Rear end of a servo motor: it carries bearing, resolver and terminal box. 3,000 a year; IP64; about 110 °C at the bearing. Datum: joint with the housing, on the axis, running backwards.

- Housing: bore 124, 9 deep; four M6 threads, 14 deep, on a 152 circle, on the diagonals.
- Bearing 20 x 47 x 14, from -1 to 13, 215 N sideways, free to slide; preload spring, 46.5 across, from 13 to 17.3.
- Resolver: 52.4 across, from 22 to 38, then 47 across to 48; three M3 clamps on a 60 circle.
- Cover: joint at 47, register 130 x 8; four M5 on a 150 circle, from 31.5° above horizontal.
- Terminal box above: flat seat 74 from the axis, centred at 23.5; pilot 29.7 x 5; four M4, 54 across by 27 along.
- Lugged leads pass from housing to box, and a small plug from housing to plug strip, all through a bought oval grommet, made for a 27 x 13 hole in a 7 mm wall.
- Plug strip: two M4, 48 to one side, 33 apart. Earth: one M4.

Thick hub, thin wall and a pad on top in one piece call for a casting. I use A356 from a gravity die, with 1° of draft outside and 2° inside, then turn bearing and resolver seats so that they share an axis.

The bearing bore is 47.02, so the race can slide as lengths change with heat. A groove at mid-width takes an O-ring squeezed by only a ninth: enough to stop the race creeping, little enough for the spring to move it.

The wall between housing and rear room is 7 mm thick. An oval window, 27 x 13, lets the leads through with their lugs already on, and a 30 mm bore from the pad takes them up and centres the box's pilot.

The M6 screws sink in 11 mm pockets to within 10 mm of the joint, so screws 20 long reach 10 mm into the housing instead of spanning the whole shield. The register carries an O-ring groove.

The model, in FreeCAD:

```python
"""Rear shield. z = 0 is the joint with the housing, but z runs forwards: the brief's 13 is z = -13 here. y is up, and x runs to the left as seen from behind."""

import FreeCAD as App
import Part
from FreeCAD import Vector
from math import cos, radians, sin, sqrt, tan

FRAME, CORNER_D = 142, 169
CAST_DRAFT, CORE_DRAFT = 1, 2  # the outside of shields and cover leans by the draft
CAST_FILLET, SMALL_FILLET = 2, 1.6
LEAD_IN = 0.5
TIE_PCD = 152
TIE_HOLE = 6.6
REGISTER_D, REGISTER_L, REGISTER_BORE, REGISTER_PLAY = 124, 8, 112, 0.09
CORD_GAP = 1.6
GROOVE_W = 2.7
FLANGE_T = 10
NECK_L = 42
PLATE_T = 10
HOUSING_L = 173
REAR_L, PAD_W, PAD_H = 47, 72, 3
REAR_WALL, REAR_ROOM_D, REAR_HUB_D, REAR_HUB_H, REAR_LIP_D = 7, 128, 70, 3, 39
TIE_SEAT, TIE_POCKET = 10, 11
GROMMET_AT, GROMMET_L, GROMMET_W, EARTH_AT = 46.5, 27, 13, -48  # a window that lets the stator's lugs and plug through
RACE_CORD_GAP = 1.78  # the floating bearing's O-ring is squeezed by only a ninth, so that the spring slides the race
DUCT_D = 30
DUCT_DEPTH = 15
BOX_SCREW_PITCH = (54, 27)
COVER_PCD = 150
COVER_ANGLE = 31.5
COVER_REGISTER_D = 130
Z_PLATE = -FLANGE_T - NECK_L
Z_HOUSING = Z_PLATE - PLATE_T
Z_REAR = Z_HOUSING - HOUSING_L
REAR_BEARING = (20, 47, 14)
BEARING_FLOAT = 0.02
SPRING_H = 4.3
Z_REAR_BEARING = Z_REAR + 1
RESOLVER_D = 52.4
RESOLVER_BODY_L = 16
RESOLVER_PLAY = 0.04
Z_RESOLVER = -257
CLEAT_PCD = 60
CLEAT_FOOT = 1.5
CLEAT_GAP = 0.2  # under the foot, so that the brim bears on the resolver first
Z_CLEAT = Z_RESOLVER - RESOLVER_BODY_L + CLEAT_FOOT
STRIP_AT = 48
STRIP_SCREWS = 33
TAP_DRILL = {2: 1.6, 2.5: 2.05, 3: 2.5, 4: 3.3, 5: 4.2, 6: 5, 8: 6.8}
BLIND = {2: (5.5, 6.5), 2.5: (6, 7.2), 3: (7.5, 9.5), 4: (8.5, 11), 5: (12, 15)}  # thread and drilled depth of blind holes


def polar(radius, angle):
    return radius * cos(radians(angle)), radius * sin(radians(angle))


def ring_of(pcd, count=4, start=45):
    return [polar(pcd / 2, start + k * 360 / count) for k in range(count)]


def lean(height, angle):
    return height * tan(radians(angle))


def turned(points):
    """A solid of revolution about z from its half section: (r, z), or (r, z, radius) at a rounded corner."""
    corners = [Vector(p[0], 0, p[1]) for p in points]
    starts, ends, arcs = [], [], []
    for k, p in enumerate(points):
        corner = corners[k]
        if len(p) == 3:
            radius = p[2]
            back = (corners[k - 1] - corner).normalize()
            ahead = (corners[(k + 1) % len(corners)] - corner).normalize()
            half = back.getAngle(ahead) / 2
            reach = radius / tan(half)
            middle = corner + (back + ahead).normalize() * (radius / sin(half) - radius)
            starts.append(corner + back * reach)
            ends.append(corner + ahead * reach)
            arcs.append(Part.Arc(starts[-1], middle, ends[-1]).toShape())
        else:
            starts.append(corner)
            ends.append(corner)
            arcs.append(None)
    edges = []
    for k in range(len(points)):
        edges.append(Part.LineSegment(ends[k - 1], starts[k]).toShape())
        if arcs[k]:
            edges.append(arcs[k])
    return Part.Face(Part.Wire(edges)).revolve(Vector(0, 0, 0), Vector(0, 0, 1), 360)


def tapped(d, thread, drilled):
    """The room of a blind tapped hole from z = 0 down, with the drill's point."""
    core = TAP_DRILL[d] / 2
    return turned([(0, 0), (d / 2, 0), (d / 2, -thread), (core, -thread), (core, -drilled), (0, -drilled - lean(core, 20))])


def tapped_up(d, x, y, z):
    """The same room from the given point upwards."""
    return tapped(d, *BLIND[d]).rotated(Vector(0, 0, 0), Vector(1, 0, 0), 180).translated(Vector(x, y, z))


def register_profile(d, face, way):
    """The outside of a register with its O-ring groove, from the joint face to the tip."""
    r, root, middle = (d - REGISTER_PLAY) / 2, d / 2 - CORD_GAP, REGISTER_L / 2
    steps = [(r, 0), (r, middle - GROOVE_W / 2), (root, middle - GROOVE_W / 2), (root, middle + GROOVE_W / 2),
             (r, middle + GROOVE_W / 2), (r, REGISTER_L - LEAD_IN), (r - LEAD_IN, REGISTER_L)]
    return [(radius, face + way * z) for radius, z in steps]


def frame_outline(z, inset=0.0):
    """The body's section: a square with its corners turned off."""
    side, r = FRAME / 2 - inset, CORNER_D / 2 - inset
    end, mid = sqrt(r ** 2 - side ** 2), r * sqrt(0.5)
    corners = [[(side, end), (mid, mid), (end, side)],
               [(-end, side), (-mid, mid), (-side, end)],
               [(-side, -end), (-mid, -mid), (-end, -side)],
               [(end, -side), (mid, -mid), (side, -end)]]
    corners = [[Vector(x, y, z) for x, y in corner] for corner in corners]
    edges = []
    for k, corner in enumerate(corners):
        edges.append(Part.LineSegment(corners[k - 1][2], corner[0]).toShape())
        edges.append(Part.Arc(*corner).toShape())
    return Part.Wire(edges)


PAD_FACE = App.Placement(Vector(0, FRAME / 2 + PAD_H, -REAR_L / 2), App.Rotation(Vector(1, 0, 0), -90))
BOX_SCREWS = [(s * BOX_SCREW_PITCH[0] / 2, t * BOX_SCREW_PITCH[1] / 2) for s in (-1, 1) for t in (-1, 1)]
COVER_SCREWS = ring_of(COVER_PCD, 4, COVER_ANGLE)
CLEATS = ring_of(CLEAT_PCD, 3, 30)
STRIP_FIXINGS = [(STRIP_AT, s * STRIP_SCREWS / 2) for s in (-1, 1)]
REAR_RACE = Z_REAR_BEARING - Z_REAR - REAR_BEARING[2] / 2  # middle of the bearing
SPRING_SEAT = Z_REAR_BEARING - Z_REAR - REAR_BEARING[2] - SPRING_H
RESOLVER_SEAT, REAR_HUB_END = Z_RESOLVER - Z_REAR, Z_CLEAT + CLEAT_GAP - Z_REAR


def rear_shield_body():
    """The outside with the pad for the terminal box, solid."""
    top, slope = FRAME / 2 + PAD_H, lean(REAR_L, CAST_DRAFT)
    body = Part.makeLoft([frame_outline(0), frame_outline(-REAR_L, slope)], True, True)
    sections = []
    for z, inset in ((0, 0), (-REAR_L, slope)):
        x = PAD_W / 2 - inset
        sections.append(Part.makePolygon([Vector(-x, 0, z), Vector(x, 0, z), Vector(x, top, z), Vector(-x, top, z), Vector(-x, 0, z)]))
    body = body.fuse(Part.makeLoft(sections, True, True)).removeSplitter()
    edges = [e for e in body.Edges if e.Length > REAR_L - 1 and abs(abs(e.CenterOfMass.x) - PAD_W / 2) < 1 and abs(e.CenterOfMass.y - FRAME / 2) < 1]
    return body.makeFillet(SMALL_FILLET, edges)


def rear_room():
    """The cast hollow round the hub, open to the rear."""
    hub_root = REAR_HUB_D / 2 + lean(-REAR_WALL - REAR_HUB_END, CORE_DRAFT)
    wall_root = REAR_ROOM_D / 2 - lean(REAR_L - REAR_WALL, CORE_DRAFT)
    return turned([(0, REAR_HUB_END), (REAR_HUB_D / 2, REAR_HUB_END), (hub_root, -REAR_WALL, CAST_FILLET), (wall_root, -REAR_WALL, CAST_FILLET), (REAR_ROOM_D / 2, -REAR_L), (0, -REAR_L)])


REAR_RECESS = [(REAR_HUB_D / 2 - 3, REAR_HUB_H), (REAR_HUB_D / 2 - 2, 0, CAST_FILLET), (REGISTER_BORE / 2 + LEAD_IN, 0, CAST_FILLET), (REGISTER_BORE / 2 + 1, REGISTER_L)]

seat, groove, pocket, mouth = (REAR_BEARING[1] + BEARING_FLOAT) / 2, REAR_BEARING[1] / 2 + RACE_CORD_GAP, (RESOLVER_D + RESOLVER_PLAY) / 2, COVER_REGISTER_D / 2
shield = rear_shield_body()
shield = shield.fuse(turned([(0, 0), *register_profile(REGISTER_D, 0, 1), (0, REGISTER_L)])).removeSplitter()
shield = shield.cut(turned([(0, REGISTER_L), (0, REAR_HUB_H), *REAR_RECESS]))
shield = shield.cut(rear_room())
# Seats of the floating bearing, its O-ring and spring, and the resolver
shield = shield.cut(turned([(0, REAR_HUB_H), (seat + LEAD_IN, REAR_HUB_H), (seat, REAR_HUB_H - LEAD_IN), (seat, REAR_RACE + GROOVE_W / 2), (groove, REAR_RACE + GROOVE_W / 2),
                            (groove, REAR_RACE - GROOVE_W / 2), (seat, REAR_RACE - GROOVE_W / 2), (seat, SPRING_SEAT), (REAR_LIP_D / 2, SPRING_SEAT), (REAR_LIP_D / 2, RESOLVER_SEAT),
                            (pocket, RESOLVER_SEAT), (pocket, REAR_HUB_END + LEAD_IN), (pocket + LEAD_IN, REAR_HUB_END), (0, REAR_HUB_END)]))
shield = shield.cut(turned([(0, REGISTER_L + 1 - REAR_L), (mouth, REGISTER_L + 1 - REAR_L), (mouth, 2 * LEAD_IN - REAR_L), (mouth + LEAD_IN, -REAR_L), (0, -REAR_L)]))
for x, y in ring_of(TIE_PCD):
    shield = shield.cut(Part.makeCylinder(TIE_POCKET / 2, REAR_L - TIE_SEAT, Vector(x, y, -REAR_L)))
    shield = shield.cut(Part.makeCylinder(TIE_HOLE / 2, REAR_L, Vector(x, y, -REAR_L)))
for x, y in COVER_SCREWS:
    shield = shield.cut(tapped_up(5, x, y, -REAR_L))
for x, y in CLEATS:
    shield = shield.cut(tapped_up(3, x, y, REAR_HUB_END))
x, r = (GROMMET_L - GROMMET_W) / 2, GROMMET_W / 2
low, high = GROMMET_AT - r, GROMMET_AT + r
window = Part.Wire([
    Part.LineSegment(Vector(-x, low, 0), Vector(x, low, 0)).toShape(),
    Part.Arc(Vector(x, low, 0), Vector(x + r, GROMMET_AT, 0), Vector(x, high, 0)).toShape(),
    Part.LineSegment(Vector(x, high, 0), Vector(-x, high, 0)).toShape(),
    Part.Arc(Vector(-x, high, 0), Vector(-x - r, GROMMET_AT, 0), Vector(-x, low, 0)).toShape(),
])
shield = shield.cut(Part.Face(window).extrude(Vector(0, 0, -REAR_WALL)))
for x, y in ((EARTH_AT, 0), *STRIP_FIXINGS):  # M4 for the earth lead and the plug-in strip
    shield = shield.cut(Part.makeCylinder(2, REAR_WALL, Vector(x, y, -REAR_WALL)))
duct = Part.makeCylinder(DUCT_D / 2, DUCT_DEPTH, Vector(0, 0, -DUCT_DEPTH))
shield = shield.cut(duct.transformed(PAD_FACE.toMatrix()))
for x, y in BOX_SCREWS:
    at = PAD_FACE * App.Placement(Vector(x, y, 0), App.Rotation())
    shield = shield.cut(tapped(4, *BLIND[4]).transformed(at.toMatrix()))

result = shield
Part.show(result)
```
